Ten 12 V batteries ride in a 28 kg sliding steel tray. This lid closes the tray, and staff draw the tray out by it. Datum: the tray's front and centreline, and a plane 1 mm above the battery tops.

- Opening 198 mm wide and 523.2 long; its rear corners are cut off by about 6 x 10.
- Screws come through the tray 8 mm above the datum: in each side at 5, 260 and 488 mm from the front, and in the rear wall 50 mm off centre.
- Nine batteries, 65 wide, stand in three columns of three rows centred at 78.7, 229.7 and 380.7 mm; the tenth lies across at 488.7. They must not lift.
- Live tabs at 120 V reach 5 mm up and need 5.5 mm of air. Gas must escape; fingers must stay out.
- Runners pass 14.2 mm above the datum; with the tray out they press about 87 N on each rear corner. A bezel begins 29.7 mm in front of the tray.
- Pull: 250 N.
- At 360 mm out the tray must stop by itself, until released by hand, against a case ledge 368 mm from its front, underside 15.4 up.
- 4,000 a year.

The lid insulates, holds down, pulls and latches, so it is one moulding of PC-ABS V0, tough and flame retardant, with 2.5 mm walls. At 13 mm high it passes the runners by 1.2 mm and keeps 5.5 mm over the tabs. The last side screws, 25 mm from the rear corners, pass the runners' push to the tray.

The grip reaches 28 mm forward, 1.7 short of the bezel, with a finger hole of 90 x 20 mm. Its bar is a hollow section 8 mm wide. At 250 N the stress is about 250 x 98/4/130 = 47 MPa; PC-ABS V0 yields at about 55.

Eight ribs reach down to the battery tops: six over the joints between columns, two on the tenth battery. Twelve slots 2.5 mm wide let gas out and keep fingers off.

The catch is an 80 mm arm cut free in the top. Its barb stands 4.5 mm up, so it overlaps the ledge by 2.1. Its rear slopes, so it ducks on the way in. The strain is then 1.5 x 2.5 x 2.1/40² = 0.5 %. A thumb on the arm's tip releases it.

The screw holes lie sideways and need three slides in the mould.

The part in CadQuery (millimetres):

```python
"""Tray lid."""

import math

import cadquery as cq

T = 1.2
LAP = 14
BEZEL = 34
BAT_L, BAT_W, BAT_H = 151, 65, 94
TAPE = 1
SLACK_W = 3
SLACK_L = 4
TRAY_W, TRAY_L = 3 * BAT_W + 2 * T + SLACK_W, 3 * BAT_L + BAT_W + 2 * T + SLACK_L
TRAY_Y = BEZEL + 6
BAT_ROWS, CROSS_ROW = [T + SLACK_L / 2 + (r + 0.5) * BAT_L for r in range(3)], TRAY_L - T - (SLACK_L + BAT_W) / 2
BAT_TOP, LEAD_IN = T + TAPE + BAT_H, 10
LID_W, LID_L, LID_H, LID_Z = TRAY_W - 2 * T - 0.2, TRAY_L - T - 0.1, 13, BAT_TOP + 1
LID_SCREW_Y, LID_SCREW_Z, LID_HOLE, LID_HOLE_DEEP = (5, 260, 488), 8, 2.4, 8.7
GRIP_W, GRIP_OUT, GRIP_BAR = 106, 28, 8
CATCH_X = -5
CATCH_W = 30
CATCH_TIP = 328
CATCH_ROOT = 408
CATCH_H = 4.5
TRAY_OUT = 360  # where the catch meets the frame
CATCH_Y = TRAY_OUT + BEZEL + LAP - TRAY_Y
WALL = 2.5
DRAFT = 1


def lid_shape(inset=0):
    """The lid with its handle, or with an inset the hollow under both."""
    x, hand = LID_W / 2, GRIP_OUT - GRIP_BAR
    grip, r = GRIP_W / 2, GRIP_BAR + 4
    outline = (
        cq.Workplane("XY")
        .moveTo(-x, 0)
        .lineTo(-grip, 0)
        .lineTo(-grip, r - GRIP_OUT)
        .tangentArcPoint((r, -r))
        .lineTo(grip - r, -GRIP_OUT)
        .tangentArcPoint((r, r))
        .lineTo(grip, 0)
        .lineTo(x, 0)
        .lineTo(x, LID_L - LEAD_IN)
        .lineTo(x - 6, LID_L)
        .lineTo(6 - x, LID_L)
        .lineTo(-x, LID_L - LEAD_IN)
        .close()
    )
    if inset:
        outline = outline.offset2D(-inset)
    body = outline.extrude(LID_H - inset, taper=DRAFT).faces(">Z").edges().fillet(0.6 if inset else 1.5)
    opening = (
        cq.Sketch()
        .rect(GRIP_W - 2 * (GRIP_BAR - inset), hand + 2 * inset)
        .vertices()
        .fillet(4 + inset)
    )
    body = body.cut(
        cq.Workplane("XY", origin=(0, -hand / 2, LID_H)).placeSketch(opening).extrude(-LID_H, taper=DRAFT)
    )
    if not inset:
        rim = body.faces(">Z").val().innerWires()[0]
        body = body.newObject(rim.Edges()).fillet(1.5)
    return body


ceiling, top, arm = cq.Plane.XY((0, 0, LID_H - WALL)), cq.Plane.XY((0, 0, LID_H)), CATCH_ROOT - CATCH_TIP
ribs = [(s * BAT_W / 2, y + 28) for y in BAT_ROWS for s in (-1, 1)] + [(s * BAT_W / 2, CROSS_ROW + s * 18) for s in (-1, 1)]

# screw bosses
bosses = (
    cq.Workplane(ceiling)
    .pushPoints([(s * TRAY_W / 2, y) for s in (-1, 1) for y in LID_SCREW_Y])
    .rect(2 * LID_HOLE_DEEP + 3, 6)
    .pushPoints([(50, TRAY_L)])
    .rect(6, 2 * LID_HOLE_DEEP + 3)
    .extrude(-5.5, taper=DRAFT)
)
hollow = lid_shape(WALL).cut(bosses)
lid = lid_shape().cut(hollow)

# screw holes
for s in (-1, 1):
    lid = lid.cut(
        cq.Workplane("YZ", origin=(s * TRAY_W / 2, 0, 0))
        .pushPoints([(y, LID_SCREW_Z) for y in LID_SCREW_Y])
        .circle(LID_HOLE / 2)
        .extrude(-s * LID_HOLE_DEEP)
    )
lid = lid.cut(
    cq.Workplane("XZ", origin=(50, TRAY_L, LID_SCREW_Z)).circle(LID_HOLE / 2).extrude(LID_HOLE_DEEP)
)

# hold the batteries down on their tape
lid = lid.union(
    cq.Workplane(ceiling)
    .pushPoints(ribs)
    .rect(20, 1.6)
    .extrude(BAT_TOP - LID_Z - LID_H + WALL, taper=DRAFT)
)

# slots too narrow for a finger let out the gas, and free the arm of the catch
inner, outer = CATCH_W / 2, CATCH_W / 2 + WALL
lid = lid.cut(
    cq.Workplane(top)
    .center(CATCH_X, CATCH_ROOT)
    .polyline([
        (-outer, 0), (-outer, -arm - WALL), (outer, -arm - WALL), (outer, 0),
        (inner, 0), (inner, -arm), (-inner, -arm), (-inner, 0),
    ])
    .close()
    .extrude(-WALL)
)
lid = lid.cut(
    cq.Workplane(top)
    .pushPoints([(20 * (i - 2.5), y) for y in BAT_ROWS[:2] for i in range(6)])
    .slot2D(30, WALL, 90)
    .extrude(-WALL)
)

# its barb meets the frame; a thumb on the arm's tip lets the tray out
barb = (
    cq.Workplane("XY", origin=(CATCH_X, CATCH_Y + 8, LID_H))
    .rarray(6, 1, 5, 1)
    .rect(1.8, 16)
    .extrude(CATCH_H, taper=DRAFT)
)
slope = (
    cq.Workplane("YZ", origin=(0, CATCH_Y + 2, LID_H + CATCH_H))
    .polyline([(0, 0), (20, -20 * math.tan(math.radians(16))), (20, 0)])
    .close()
    .extrude(30, both=True)
)

result = lid.union(barb.cut(slope))
```
